Four times a year we need the cover for the back of a robot's chest, which also carries the computer's cooling fan on its outside. The side walls' outer faces are 136 mm apart, with M2.5 threads 4 mm ahead of their rear edges at 38 and 68 mm above the shelf, and handle brackets leave only the last 8 mm of those faces free. The fan is 40 mm square and 10 mm deep, with a 37.4 mm duct and screw holes on a 32 mm square, weighs 17 g, and its lead must pass in between cover and shelf; in a backward fall the handle, 12 mm further out, lands first.

The load is little more than the fan, so this is a light folded cover: 2 mm 5052-H32, laser-cut, with two short flanges bent forward over the walls.

The outside width is 140.2 mm, 0.1 mm clear of each wall. The flanges are 11.5 mm deep overall and reach 7.5 mm past the walls' rear edges, inside the strip that the handle brackets leave. They run only from 34 to 72 mm above the shelf, enough for two M2.5 screws a side.

The web goes on down without flanges, narrows, and ends 10 mm above the shelf. The fan's lead passes through that gap.

A 35 mm hole sits in front of the fan's duct. Four holes on the 32 mm square take pressed-in M3 nuts, so the fan's screws go in from outside and no loose nuts have to be held in the chest.

The part in CadQuery (millimetres):

```python
"""Rear plate. Its outer face lies on z = 0, z points forward into the chest, and y is up, with the shelf's top at y = 102.
BACK_X and BACK_SCREW_X count rearward in the robot, where the walls' rear edges lie at 93."""

import cadquery as cq

PLATE = 3  # flat plates, 6061
SHEET = 2  # bent and light plates
BEND_R = 2
CORNER_R = 2  # the web's lower corners
CLEARANCE = {2: 2.4, 2.5: 2.9, 3: 3.4, 4: 4.5}  # ISO 273, medium
SHEET_PLAY = 0.2  # of a bent cover over or between the side plates
CLINCH_HOLE = 4.2
SIDE_Y = 65  # inner face of the side plates
SIDE_OUT = SIDE_Y + PLATE
COVER_Y = SIDE_OUT + SHEET_PLAY / 2 + SHEET
BACK_X = 97
BACK_TOP = 174
BACK_LOW = 112
BACK_SCREW_X, BACK_SCREWS, BACK_FLANGE, BACK_FLANGE_LOW = 89, (140, 170), 11.5, 136
FAN_Z, FAN_VENT = 145, 35
FAN_P = 32  # pitch of the four screw holes


def channel(width, legs, length, t=SHEET, r=BEND_R):
    """A bent U along y: its web lies on z = 0, and the sizes are outside."""
    outside = (
        cq.Workplane("XY")
        .box(width, length, legs, centered=(True, False, False))
        .edges("|Y and <Z")
        .fillet(r + t)
    )
    inside = (
        cq.Workplane("XY", origin=(0, 0, t))
        .box(width - 2 * t, length, legs - t, centered=(True, False, False))
        .edges("|Y and <Z")
        .fillet(r)
    )
    return outside.cut(inside)


FAN_SCREWS = [(i * FAN_P / 2, k * FAN_P / 2) for i in (-1, 1) for k in (-1, 1)]

half = COVER_Y
web_low = (
    cq.Workplane("XY")
    .polyline([
        (SIDE_Y - 6, BACK_LOW),
        (half - SHEET - BEND_R, BACK_FLANGE_LOW),
        (-(half - SHEET - BEND_R), BACK_FLANGE_LOW),
        (-(SIDE_Y - 6), BACK_LOW),
    ])
    .close()
    .extrude(SHEET)
    .edges("|Z and <Y")
    .fillet(CORNER_R)
)
fan_holes = (
    cq.Workplane("XY", origin=(0, FAN_Z, 0))
    .circle(FAN_VENT / 2)
    .pushPoints(FAN_SCREWS)
    .circle(CLINCH_HOLE / 2)
    .extrude(SHEET)
)
screw_holes = (
    cq.Workplane("YZ")
    .pushPoints([(y, BACK_X - BACK_SCREW_X) for y in BACK_SCREWS])
    .circle(CLEARANCE[2.5] / 2)
    .extrude(half + 1, both=True)
)
plate = (
    channel(2 * half, BACK_FLANGE, BACK_TOP - BACK_FLANGE_LOW)
    .translate((0, BACK_FLANGE_LOW, 0))
    .union(web_low)
    .cut(fan_holes)
    .cut(screw_holes)
)

result = plate
```
